- Holds a cable breakout and its hood on the turning shoulder of a welding robot.
- Datum: midpoint between two M5 threads, 36 mm apart across the front, in a flat machined pad.
- Breakout: 76 wide, from 7 mm in front of the datum to 36 behind, 83 tall, 310 g. It stands on this part. The two M5 screws pass through its 5 mm base, then this part, into the pad.
- Hood: its front wall's inner face stands 14.5 mm in front of the datum. Four M3 × 5 screws come through that 1.5 mm wall at ±16 mm across, 22 and 66 mm above the pad. It weighs 0.4 kg.
- Room under the hood: ±42 mm across, 92 mm high.
- Swings at up to 175°/s; workshop dust.
- Yearly need: 400.

One foot under the breakout and one upright behind the hood's front wall are enough, so this is an angle, laser-cut and bent once from 3.04 mm DC01 steel.

The sheet's thickness comes from the hood's screws: M3 threads cut straight into the upright get six turns, and no loose nuts are needed inside. The upright is 68 mm wide and 82 mm high, with its outer face flush against the hood.

The foot reaches 40.5 mm back. The breakout stands on it and is clamped by the same two M5 screws, so the cables' pull goes through the screws into the pad and not into the upright. The 5.5 mm holes lie 14.5 mm behind the front face, nearly 6 mm clear of the bend with its 3 mm inside radius, so bending doesn't draw them oval.

The model, in build123d:

```python
"""Junction stand. The brief's datum lies at (6, -106, 238); the front looks to -Y, and up is +Z."""

import math
from collections import namedtuple
from build123d import *

Screws = namedtuple("Screws", "way at points m length grip fine", defaults=(None,))  # heads bear at "at"; the thread begins "grip" lower
CLEARANCE = {3: 3.4, 4: 4.5, 5: 5.5, 6: 6.6, 8: 9, 10: 11}
COUNTERBORE = {3: 6.5, 4: 8, 5: 10, 6: 11, 8: 15}
ACROSS = {"X": Plane.YZ, "Y": Plane.XZ, "Z": Plane.XY}


def polar(radius, angle, centre=(0, 0)):
    return centre[0] + radius * math.cos(math.radians(angle)), centre[1] + radius * math.sin(math.radians(angle))


def corners(u0, u1, v0, v1):
    return [(u0, v0), (u1, v0), (u1, v1), (u0, v1)]


def oblong(u0, u1, v0, v1, r):
    return [(u, v, r) for u, v in corners(u0 + r, u1 - r, v0 + r, v1 - r)]


def inset(outline, by):
    return [(u, v, r - by) for u, v, r in outline]


def sense(way):
    return -1 if way[0] == "-" else 1


def point(axis, at, uv=(0, 0)):
    u, v = uv[:2]
    return {"X": Vector(at, u, v), "Y": Vector(u, at, v), "Z": Vector(u, v, at)}[axis[-1]]


def across(axis, at):
    return Plane(point(axis, at), ACROSS[axis[-1]].x_dir, ACROSS[axis[-1]].z_dir)


def facing(way, at, uv=(0, 0)):
    """A place whose z looks the given way."""
    return Plane(point(way, at, uv), ACROSS[way[-1]].x_dir, point(way, sense(way))).location


def spots(way, at, points):
    return [facing(way, at, uv) for uv in points]


def below(feature, depth):
    """The coordinate that lies so deep under a feature's face."""
    return feature.at - sense(feature.way) * depth


def arcs(outline):
    """For each circle of an outline: where the line arrives, the middle of its arc, where the line leaves, and r."""
    normals = []
    for (u0, v0, r0), (u1, v1, r1) in zip(outline, outline[1:] + outline[:1]):
        normals.append(math.degrees(math.atan2(v1 - v0, u1 - u0) - math.acos((r0 - r1) / math.hypot(u1 - u0, v1 - v0))))
    out = []
    for k, (u, v, r) in enumerate(outline):
        first, last = normals[k - 1], normals[k]
        sweep = (last - first) % 360 if r > 0 else -((first - last) % 360)
        out.append((*(polar(r, a, (u, v)) for a in (first, first + sweep / 2, last)), r))
    return out


def contour(outline):
    """The face inside an outline."""
    if len(outline) == 1:
        return Face(Wire.make_circle(outline[0][2], Plane(outline[0][:2])))
    bends, edges = arcs(outline), []
    for this, following in zip(bends, bends[1:] + bends[:1]):
        edges += [Edge.make_three_point_arc(*this[:3]), Edge.make_line(this[2], following[0])]
    return Face(Wire(edges))


def prism(outline, axis, low, high):
    return Solid.extrude(across(axis, low) * contour(outline), point(axis, high - low))


def holes(way, at, points, d, depth):
    with Locations(*spots(way, at, points)):
        Cylinder(d / 2, depth, align=(Align.CENTER, Align.CENTER, Align.MAX), mode=Mode.SUBTRACT)


def pass_through(screws, head_room=0):
    """Clearance holes, and counterbores if the heads are sunk."""
    holes(screws.way, screws.at, screws.points, CLEARANCE[screws.m], screws.grip)
    if head_room:
        holes(screws.way, below(screws, -head_room), screws.points, COUNTERBORE[screws.m], head_room)


def block(x, y, z):
    return Solid.make_box(x[1] - x[0], y[1] - y[0], z[1] - z[0], Plane((x[0], y[0], z[0])))


def folded(axis, length, u, v, thick, radius):
    """Sheet bent round a rectangle; a piece keeps those of its sides that it has."""
    shape = oblong(*u, *v, radius + thick)
    return prism(shape, axis, *length) - prism(inset(shape, thick), axis, *length)


THIN = 1.52
PLATE = 3.04
TURRET_TOP = 238
HOOD_Y = (-122, -28)
STAND_X, STAND_FOOT, STAND_TOP, STAND_BEND = (-28, 40), -80, 320, 3
STAND_SCREWS = Screws("+Z", TURRET_TOP + PLATE + 5, [(-12, -106), (24, -106)], 5, 16, PLATE + 5)
HOOD_SCREWS = Screws("-Y", HOOD_Y[0], corners(-10, 22, 260, 304), 3, 5, THIN)


def tap_through(screws, depth):
    holes(screws.way, below(screws, screws.grip), screws.points, screws.m, depth)


face = HOOD_Y[0] + THIN
with BuildPart() as stand:
    add(folded("X", STAND_X, (face, 0), (TURRET_TOP, 2 * STAND_TOP), PLATE, STAND_BEND))
    add(block(STAND_X, (face, STAND_FOOT), (TURRET_TOP, STAND_TOP)), mode=Mode.INTERSECT)
    pass_through(STAND_SCREWS)
    tap_through(HOOD_SCREWS, PLATE)

result = stand.part
```
